We need a joint for the thumb of a soft prosthetic hand, without a pin or a separate spring. It must let the thumb bend 70° toward the fingers and open it again by itself.

It links two sintered nylon parts and is bonded into both. Their end faces stand 15 mm apart when the thumb is straight. Measured from the middle of each face, you may use 10 mm of depth, 17 mm of width across the thumb and 7 mm of thickness. A line runs 7.5 mm from the joint's middle plane on the palm side, closes the thumb and pulls with up to 79 N. At full bend the drive can spare no more than 250 N mm for bending the joint. Knocks from the side should do no harm. The hand is used in a dry laboratory, and ten are built a year.

A plain strip of polyurethane, about 80 Shore A, is hinge and return spring in one. It is cut flat from 6 mm sheet, so it needs no mould.

With 15 mm free, 16 mm wide and 6 mm thick, and a modulus near 9.4 MPa, its rate is 9.4 × 16 × 6³ / 12 / 15 = 180 N mm/rad. At 70° this makes 220 N mm, within the 250. The surface then stretches by 3 × 1.22 / 15 = 24%. I put no notch in the free length, where it would concentrate this strain.

Each end goes 8 mm into its pocket. The first 1.5 mm keeps the full width; then the tang tapers to 9.6 mm, so that it pushes straight in. A half-round notch in each flank fills with adhesive and keys the tang against pulling out.

The strip also twists under a sideways load. That saves it in a knock but makes the thumb less steady.

The model, in FreeCAD:

```python
"""Thumb flexure."""

import FreeCAD as App
import Part
from FreeCAD import Vector

THUMB_FLEXURE = (15, 16, 6, 20)
TANG_L, TANG_FULL, TANG_END = 8, 1.5, 0.6  # each end runs into its pocket at full width, then tapers to this share of it
KEY_AT, KEY_D = 5.5, 2.2  # notches in the tang and in the pocket's sides, which the adhesive fills as keys


def both_sides(half):
    return [(x, -y) for x, y in half] + half[::-1]


def tang(width, play=0.0):
    """Corners of a flexure's end, from the face that holds it."""
    return both_sides([(0, width / 2 + play), (TANG_FULL, width / 2 + play), (TANG_L + play, width * TANG_END / 2 + play)])


def glue_keys(width):
    """Middles of the notches, on the tang's two flanks."""
    share = (KEY_AT - TANG_FULL) / (TANG_L - TANG_FULL)
    return [(KEY_AT, side * width / 2 * (1 - share * (1 - TANG_END))) for side in (-1, 1)]


flexure = THUMB_FLEXURE

length, width, thick, _ = flexure
outline = []
notches = []
for end in (-1, 1):
    outline += [Vector(end * (length / 2 + x), end * y, -thick / 2) for x, y in tang(width)]
    for x, y in glue_keys(width):
        notches.append(Part.makeCylinder(KEY_D / 2, thick, Vector(end * (length / 2 + x), y, -thick / 2)))

strip = Part.Face(Part.makePolygon(outline + outline[:1])).extrude(Vector(0, 0, thick))
strip = strip.cut(notches).removeSplitter()

result = strip
Part.show(result)
```
